- One part with two jobs in a hand reel: once as the handle it is carried by, and twice as a guard beside the spool.
- In every place it spans two upright side frames, 108 mm apart inside, each with one 6.6 mm hole for an M6 × 12 screw through 3 mm of sheet.
- As handle: the reel weighs about 10 kg and is lifted with one bare hand. The nearest neighbour is a flat bar whose edge is 60 mm from this part's axis.
- As guard: its axis is 116.5 mm from the axle. The spool's rims are 210 mm across, and the line is 3 mm thick. Slack turns must not slip out over the rims.
- Dry indoor air, hand sweat.
- 180 a year.

The guard's place settles the diameter. From 116.5 mm down to the rim at 105 mm there are 11.5 mm. A radius of 10 mm leaves a gap of 1.5 mm, half the line's thickness, so the rims turn freely and no turn gets past. A 20 mm bar is also good to hold, and leaves 50 mm for the fingers beside the next bar.

One part for all three places means one turning program for 180 a year. It is turned from aluminium bar to 108 mm, with square ends that set the frames' distance. The ends have a 0.5 mm chamfer, and the bar is anodised against sweat.

Each end has an M6 thread, 14 mm deep in a 17 mm hole; the screw uses 9 mm of it. Carrying is a light load: 100 N × 108 / 4 = 2,700 N mm on a section modulus of 785 mm³ gives 3.4 MPa.

CAD program (build123d, mm):

```python
"""Carrying bar."""

from build123d import *

CHEEK_SPAN = 108
HANDLE_D = 20
TAP_DEPTH, DRILL_DEPTH, TAP_DRILL = 14, 17, {4: 3.3, 5: 4.2, 6: 5, 16: 14}

with BuildPart() as handle:
    Cylinder(HANDLE_D / 2, CHEEK_SPAN)
    chamfer(handle.edges().filter_by(GeomType.CIRCLE), 0.5)
    with Locations(*[Rot(turn, 0, 0) * Pos(0, 0, CHEEK_SPAN / 2) for turn in (0, 180)]):
        CounterBoreHole(TAP_DRILL[6] / 2, 3, TAP_DEPTH, DRILL_DEPTH)  # M6

result = handle.part
```
